- Closes one side of a toy robot's flared skirt and ties the front and back plates together. The same piece should serve left and right.
- Datum: on the outer face, where it would meet the ground, midway front to back; x rearward, s up the face.
- The face leans in 18.5° and meets the ground 43.3 mm from the robot's centreline.
- Corners with the 2.5 mm front and back plates start at x = ±44.7 and slope in 17.6° within the face. Each neighbour has a notch 9.9 mm long and 2.6 mm deep, centred 61 mm up the corner.
- Those plates narrow to a waist at s = 89; finish below it.
- A 40 mm tyre turns at x = 12.3, 20 mm above ground, from 31.9 to 45.9 mm off the centreline.
- Keep 5 mm clear of the floor.
- Pressed in by hand, used indoors, 40,000 a year.

A flat outline in 2.5 mm plywood suits the laser, and turning the sheet over makes the opposite hand without a second shape.

The edges stand 2.9 mm inside the corners, which leaves room for the neighbouring sheets. Below s = 41 the front edge draws further in, to 4.9 mm where the toe's curve begins. One 10 mm tab on each long edge reaches out to the corner and presses into the 9.9 mm notch. Each tab is turned 17.6° to follow its corner. The plate goes in square to its face, so the chamfers on the tabs' tips do not guide it: each tab is lined up with its notch by eye, then pressed home.

The tyre cuts through this face, so an arch of 28 mm radius goes round it. Because the plate leans, the arch is lower in side view than on the sheet; it still runs 3 mm above the tyre's top. The arch runs out through the rear edge, where the tip is rounded to 2 mm. The front toe has a 6 mm radius. The top stops at s = 87.4, just below the waist.

The part in build123d (millimetres):

```python
"""Side plate. x runs to the rear."""

from math import atan, cos, degrees, radians, sin
from build123d import *

T = 2.5  # sheet, set to each batch as measured
TAB_CHAMFER = 0.35
LEAN = 18.5
HALF_DEPTH = 44.7
LOCK = 10  # interlock on each corner of the skirt
LOCK_AT = 61  # up the corner
SIDE_INSET = 2.9  # the edges stand this far in from the corners, but the front one draws further in below FLARE_FROM
FLARE_FROM = 41
SIDE_FOOT, SIDE_TOP = 7.8, 87.4
HEEL_Y, TOE_Y, TOE_R = -17, -36.5, 6
ARCH_CENTRE, ARCH_R, ARCH_SWEEP, ARCH_TIP_R = (12, 18.2), 28, 174, 2
SIN = sin(radians(LEAN))
CORNER = atan(SIN)  # slope of a corner of the skirt within either plate


def mirrored(points):
    return [(-x, y) for x, y in points]


def on_corner(half, along, inset=0):
    """A point of a skirt plate: so far up the corner, and so far in from it."""
    return half - along * sin(CORNER) - inset * cos(CORNER), along * cos(CORNER) - inset * sin(CORNER)


def on_edge(half, height, inset=0):
    return half - height * SIN - inset / cos(CORNER), height


def tab(width, length, turn=0):
    """A strip whose ends are tabs, with their corners broken."""
    x, y, c = width / 2, length / 2, TAB_CHAMFER
    half = [(x - c, -y), (x, c - y), (x, y - c), (x - c, y)]
    Polygon(*half, *mirrored(half[::-1]), rotation=turn, align=None)


foot, knee, top = (on_edge(HALF_DEPTH, height, SIDE_INSET) for height in (SIDE_FOOT, FLARE_FROM, SIDE_TOP))
lock = on_corner(HALF_DEPTH, LOCK_AT, SIDE_INSET)
with BuildPart() as plate:
    with BuildSketch() as outline:
        Polygon(foot, top, *mirrored([top, knee]), (TOE_Y, SIDE_FOOT), align=None)
        with BuildLine():
            arch = CenterArc(ARCH_CENTRE, ARCH_R, 0, ARCH_SWEEP)
            Polyline(arch @ 1, (HEEL_Y, SIDE_FOOT), (HEEL_Y, 0), (ARCH_CENTRE[0] + ARCH_R, 0), arch @ 0)
        make_face(mode=Mode.SUBTRACT)
        fillet(outline.vertices().sort_by(Axis.X)[-1], ARCH_TIP_R)
        fillet(outline.vertices().sort_by(Axis.X)[0], TOE_R)
        for side in (1, -1):
            with Locations((side * lock[0], lock[1])):
                tab(LOCK, 2 * SIDE_INSET, 90 + side * degrees(CORNER))
    extrude(amount=T)

result = plate.part
```
